- Small free-running roller under the heel of a toy robot. The driven wheels are in front and don't steer, so the heel is dragged sideways whenever the robot turns.
- It runs on a fixed 2 mm steel pin, 12 mm long, whose axis is 5 mm above the floor.
- The opening in the sole is 4.6 mm wide and 10.8 mm long, centred under the pin.
- Load: up to 2.5 N, rolling at 0.2 m/s.
- Hard indoor floors with joints, dust and hair; no lubrication.
- We need 200,000 a year.

Pin height fixes the diameter at 10 mm. The roller is 4 mm wide, which leaves 0.3 mm on each side in the opening.

A soft tread would grip just when the heel has to slide, so the roller is plain acetal: hard, slippery, and able to run dry on steel. The bore is 2.2 mm for the 2 mm pin. Both edges are rounded by 1.2 mm, so the roller rides over floor joints when it is pushed sideways.

Injection moulding suits the number. A solid disc would shrink unevenly, so each face is recessed by 1.2 mm. That leaves a rim 1.5 mm thick at the web, which the rounding thins to 0.3 mm at the faces, a 1.6 mm web and a hub over the full width, which keeps the roller upright on its pin.

The model, in CadQuery:

```python
"""Heel roller."""

import cadquery as cq

RUNNING = 0.2
SHAFT_D = 2
ROLLER_D = 10
ROLLER_WIDTH = 4

roller = (
    cq.Workplane("XY")
    .cylinder(ROLLER_WIDTH, ROLLER_D / 2)
    .edges("%CIRCLE")
    .fillet(1.2)
    .faces(">Z")
    .workplane(origin=(0, 0, 0))
    .hole(SHAFT_D + RUNNING)
)
for way in (1, -1):  # cored from both faces
    core = (
        cq.Workplane("XY", origin=(0, 0, way * ROLLER_WIDTH / 2))
        .circle(ROLLER_D / 2 - 1.5)
        .circle(SHAFT_D / 2 + 1.2)
        .extrude(-way * 1.2)
    )
    roller = roller.cut(core)

result = roller
```
